Inside a motor's moulded body, the green earth lead must be joined to the metal frame.
- Datum: the centre of an M2 screw in the frame's end face. The screw clamps this part under a 4 mm serrated washer.
- The lead, 0.65 mm² with a conductor about 1.05 mm across, is hooked in and soldered at a point 6.2 mm to one side and 12.8 mm up, in the plane of the frame's end face.
- On the way up the part passes a plastic slot of 0.7 x 2.4 mm, directly below the lead. It must fill the slot well enough to keep moulding resin out.
- Under 10 milliohm from lead to screw.
- Resin is moulded round the lower part, and the joint is potted.
- 60,000 a year.

Screw and lead lie in one plane, so the part can stay flat: a single blank from 0.6 mm brass C260 strip, without a bend, cut in a progressive die and tinned for soldering.

The upright is 2.3 mm wide, which leaves 0.05 mm a side in the plastic slot. Its tip is chamfered 0.5 mm to find the way in. Near the top a 1.3 mm eye takes the hooked conductor, so the lead holds itself before it is soldered.

From the foot an arm 1.8 mm wide runs slanting to a 4 mm eye with a 2.2 mm hole, the same size as the washer. The path is about 17 mm long and, away from the holes, at least 1.08 mm² in section. At 0.062 ohm mm²/m for brass that makes about 1 milliohm.

CAD program (CadQuery, mm):

```python
"""Earth terminal."""

import math

import cadquery as cq

TAB_W = 2.3
TAB_T = 0.6
TAB_TOP = 30.4
TAB_TIP = 0.5
TAB_HOLE_D = 1.3
FOOT_Y = 19.4
EARTH_HOLE, EYE_D, EYE_HOLE_D, EARTH_ARM_W = (-11.6, 16.35), 4, 2.2, 1.8
LEAD_PITCH = 3.6
LEAD_X = [(k - 1.5) * LEAD_PITCH for k in range(4)]  # earth, U, W, V
TAB_HOLE = (0, TAB_TOP - FOOT_Y - TAB_W / 2 - 0.1)
EARTH_EYE = (EARTH_HOLE[0] - LEAD_X[0], EARTH_HOLE[1] - FOOT_Y)


def tab_outline(start):
    """A terminal's upright, from start to its tip."""
    top = TAB_TOP - FOOT_Y
    right = [(TAB_W / 2, start), (TAB_W / 2, top - TAB_TIP), (TAB_W / 2 - TAB_TIP, top)]
    return right + [(-x, y) for x, y in reversed(right)]


def make_earth_terminal():
    """Flat: its arm reaches from the foot, under the plastic slot, to the screw in the frame's end face.

    The origin is the foot of the upright, at half thickness, and Y is up: the screw is at (-6.2, -3.05), the lead's eye at (0, 9.75).
    TAB_TOP, FOOT_Y, EARTH_HOLE and LEAD_X are measured from the motor's axis.
    """
    upright = (
        cq.Workplane("XY")
        .polyline(tab_outline(0))
        .threePointArc((0, -TAB_W / 2), (TAB_W / 2, 0))
        .close()
        .extrude(TAB_T / 2, both=True)
    )
    x, y = EARTH_EYE
    arm = (
        cq.Workplane("XY")
        .center(x / 2, y / 2)
        .slot2D(math.hypot(x, y) + EARTH_ARM_W, EARTH_ARM_W, math.degrees(math.atan2(y, x)))
        .extrude(TAB_T / 2, both=True)
    )
    eye = cq.Workplane("XY").center(x, y).circle(EYE_D / 2).extrude(TAB_T / 2, both=True)
    holes = (
        cq.Workplane("XY")
        .pushPoints([EARTH_EYE])
        .circle(EYE_HOLE_D / 2)
        .pushPoints([TAB_HOLE])
        .circle(TAB_HOLE_D / 2)
        .extrude(TAB_T, both=True)
    )
    return upright.union(arm).union(eye).cut(holes)


result = make_earth_terminal()
```
